We need 5,000 a year of the input piece that bends a thin toothed tube oval through a flexible ball bearing. Measure from the motor shaft's shoulder, on which it rests.

The shaft is 14 mm with a 5 × 5 mm key. An end plate at 16 mm takes two M3 screws on a 17.7 mm circle, square to the key. The bearing's inner ring is 35.6 mm in bore and 6 mm wide, with its middle at 9 mm. Bought round, it goes on from the shoulder end, 0.012 mm tight. Its balls run on a 42.35 mm circle, and its snap cage could slip off away from the shoulder.

The teeth must rise 0.24 mm on the long axis, despite 0.02 mm of bearing play and 0.015 mm between bearing and tube. Expect 2.1 N m and 6,500 rpm. Fitters must pull it out later. We grind only round and flat faces.

Torque hardly matters here: 2.1 N m puts 300 N on the key. C45 bar is enough, turned with both hubs in one piece.

The oval decides the part. Its lobes stand 0.24 + (0.02 + 0.015 - 0.012) / 2 = 0.25 mm over the round, which makes up for the plays. Four tangent arcs give it, press fit aside, the same perimeter as the bearing's bore, so the ring bends with little added stretch. Since it can't be ground, it is finish-milled in one holding with the bore, then gauged and sorted.

A 43 mm flange, 1 mm thick, stops the bearing and reaches just past the ball circle, which keeps the cage on. Four M4 threads on a 27 mm circle serve for pulling.

The end plate's small screw circle leaves only 0.35 mm between thread and bore, and 0.1 mm at the bore's chamfer, so those screws need a light hand.

CAD program (FreeCAD, mm):

```python
"""Wave generator cam. The keyway lies on +x, the oval's long axis.

z = 0 is the face under the end plate, and the motor shaft's shoulder lies at z = 16: a height from the shoulder is 16 - z.
The flexspline is the toothed tube; its brim lies on the end plate's side.
"""

import math
import FreeCAD as App
import Part
from FreeCAD import Vector

EDGE = 0.3  # usual chamfer
FINE_EDGE = 0.15
DRILL_POINT = 140
TAP_PITCH = {3: 0.5, 4: 0.7}
MESH_LIFT = 0.24  # of the flexspline on the long axis, in the balls' plane
WAVE_BORE = 35.6
WAVE_PLAY = 0.015  # mean slip fit in the flexspline
BALL_PLAY = 0.02  # on the diameter, as sold
HUB_D, HUB_H, HUB_FILLET = 21.5, 3, 0.4
CAM_W = 7.5
REAR_HUB_H = 5.5
CAM_L = HUB_H + CAM_W + REAR_HUB_H
FLANGE_D = 43
FLANGE_T = 1  # shoulder for the bearing; it also keeps the cage on
SHAFT_D, BORE_EDGE = 14, 0.25  # H7, for the motor shaft
KEY_W, KEY_ACROSS = 5, 16.3  # keyway for a DIN 6885 key 5 x 5
HUB_PCD, HUB_THREAD, HUB_HOLE_ANGLES = 17.7, 3, (90, 270)  # for the motor shaft's end plate
HUB_THREAD_DEPTH, HUB_DRILL_DEPTH = 6, 7.5
CAM_PCD, CAM_THREAD, CAM_MOUTH, CAM_HOLE_ANGLES = 27, 4, 4.4, (0, 90, 180, 270)  # pulling threads
CAM_PRESS = 0.012  # cams are paired with bearings to 0.008-0.016, which stretches the thin ring by 95 MPa at most
LIFT = MESH_LIFT + (WAVE_PLAY + BALL_PLAY - CAM_PRESS) / 2  # the cam's long radius over the round one makes up for the plays
OVAL_OFFSET = LIFT / (1 - math.sqrt(0.5))
OVAL_SWELL = OVAL_OFFSET * math.sqrt(0.5)
OVAL_ARCS = [  # centre, starting direction, radius over the circle's
    ((OVAL_OFFSET, 0), -45, -OVAL_SWELL),
    ((0, -OVAL_OFFSET), 45, OVAL_SWELL),
    ((-OVAL_OFFSET, 0), 135, -OVAL_SWELL),
    ((0, OVAL_OFFSET), 225, OVAL_SWELL),
]


def polar(radius, angle, centre=(0, 0), z=0):
    return Vector(centre[0] + radius * math.cos(math.radians(angle)), centre[1] + radius * math.sin(math.radians(angle)), z)


def bolt_circle(diameter, angles, z=0):
    return [polar(diameter / 2, a, z=z) for a in angles]


def oval(radius, z):
    edges = []
    for centre, start, swell in OVAL_ARCS:
        points = [polar(radius + swell, start + turn, centre, z) for turn in (0, 45, 90)]
        edges.append(Part.Arc(*points).toShape())
    return Part.Face(Part.Wire(edges))


def outline(points):
    """Open line through (radius, height) points."""
    return Part.makePolygon([Vector(r, 0, z) for r, z in points])


def turned(wire):
    return Part.Face(wire).revolve(Vector(0, 0, 0), Vector(0, 0, 1), 360)


def tapped_hole(thread, depth, drill_depth):
    """What tap and drill take out, from z = 0 upward."""
    major, core = thread / 2, (thread - TAP_PITCH[thread]) / 2
    point = core / math.tan(math.radians(DRILL_POINT / 2))
    return turned(outline([(0, 0), (major, 0), (major, depth), (core, depth), (core, drill_depth), (0, drill_depth + point), (0, 0)]))


def countersunk_hole(radius, mouth_radius, depth):
    """Hole with a 90 degree countersink, from z = 0 upward."""
    return turned(outline([(0, 0), (mouth_radius, 0), (radius, mouth_radius - radius), (radius, depth), (0, depth), (0, 0)]))


hub, bore, flange, back = HUB_D / 2, SHAFT_D / 2, FLANGE_D / 2, HUB_H + CAM_W
seat = HUB_H + FLANGE_T

cam = oval((WAVE_BORE + CAM_PRESS) / 2, seat).extrude(Vector(0, 0, back - seat))
cam = cam.makeChamfer(EDGE, [e for e in cam.Edges if e.CenterOfMass.z > back - EDGE])

section = outline([
    (hub + HUB_FILLET, HUB_H), (flange - FINE_EDGE, HUB_H), (flange, HUB_H + FINE_EDGE),
    (flange, seat), (hub, seat), (hub, CAM_L - EDGE), (hub - EDGE, CAM_L), (0, CAM_L),
    (0, 0), (hub - FINE_EDGE, 0), (hub, FINE_EDGE), (hub, HUB_H - HUB_FILLET),
])
fillet_mid = HUB_FILLET * (1 - math.sqrt(0.5))
fillet = Part.Arc(
    Vector(hub, 0, HUB_H - HUB_FILLET),
    Vector(hub + fillet_mid, 0, HUB_H - fillet_mid),
    Vector(hub + HUB_FILLET, 0, HUB_H),
).toShape()
cam = cam.fuse(turned(Part.Wire(section.Edges + [fillet]))).removeSplitter()

shaft_bore = turned(outline([
    (0, 0), (bore + BORE_EDGE, 0), (bore, BORE_EDGE),
    (bore, CAM_L - EDGE), (bore + EDGE, CAM_L), (0, CAM_L), (0, 0),
]))
cam = cam.cut(shaft_bore)
keyway = Part.makeBox(KEY_ACROSS - bore, KEY_W, CAM_L, Vector(0, -KEY_W / 2, 0))
cam = cam.cut(keyway)

hub_hole = tapped_hole(HUB_THREAD, HUB_THREAD_DEPTH, HUB_DRILL_DEPTH)
for position in bolt_circle(HUB_PCD, HUB_HOLE_ANGLES):
    cam = cam.cut(hub_hole.translated(position))
cam_hole = countersunk_hole(CAM_THREAD / 2, CAM_MOUTH / 2, CAM_W)
for position in bolt_circle(CAM_PCD, CAM_HOLE_ANGLES, HUB_H):
    cam = cam.cut(cam_hole.translated(position))

result = cam.removeSplitter()
Part.show(result)
```
